When the screw cap of a drone's spray tank is closed by hand, it has to seal on the rim of the filling neck, a flat ring from 93.2 to 98 mm in diameter. Inside the cap, behind an M100 x 3 thread, there is a recess 100.6 mm across and 6 mm deep where the seal must stay by itself when the cap is taken off; a strainer's rim lies 0.3 mm below the neck's rim and just inside it. The seal meets water-based pesticide and liquid fertiliser, is squeezed and released several times a day, and is needed 3,000 times a year.

Rim and recess are both flat, so a flat ring is enough and no mould is needed: it is cut from sheet on a steel-rule die. EPDM stands water-based sprays and recovers well after repeated squeezing.

The outside is 100.8 mm, 0.2 over the recess, so the ring stays in the cap by its own fit. That is also more than the thread's bore, so it has to be pressed past the thread and then can't fall out.

The inside is 88 mm. The ring therefore covers the neck's whole rim with more than 2 mm to spare inward, even if the cap sits a little off centre.

At 2 mm thick, a squeeze of 15 % is 0.3 mm, a tenth of a turn on a 3 mm pitch, which a hand reaches easily. It also fills only a third of the recess's depth and stays clear of the thread.

The part in FreeCAD (millimetres):

```python
"""Filler gasket."""

import FreeCAD as App
import Part
from FreeCAD import Vector

FILLER_D = 100
NECK_WALL = 5
CAP_GASKET = 2


def ring(inside, outside, z0, z1):
    base = Vector(0, 0, z0)
    outer = Part.makeCylinder(outside / 2, z1 - z0, base)
    return outer.cut(Part.makeCylinder(inside / 2, z1 - z0, base))


def gasket_size(d):
    """It is tight in the relief behind the cap's thread."""
    return d - 2 * NECK_WALL - 2, d + 0.8


d = FILLER_D

gasket = ring(*gasket_size(d), 0, CAP_GASKET)

result = gasket
Part.show(result)
```
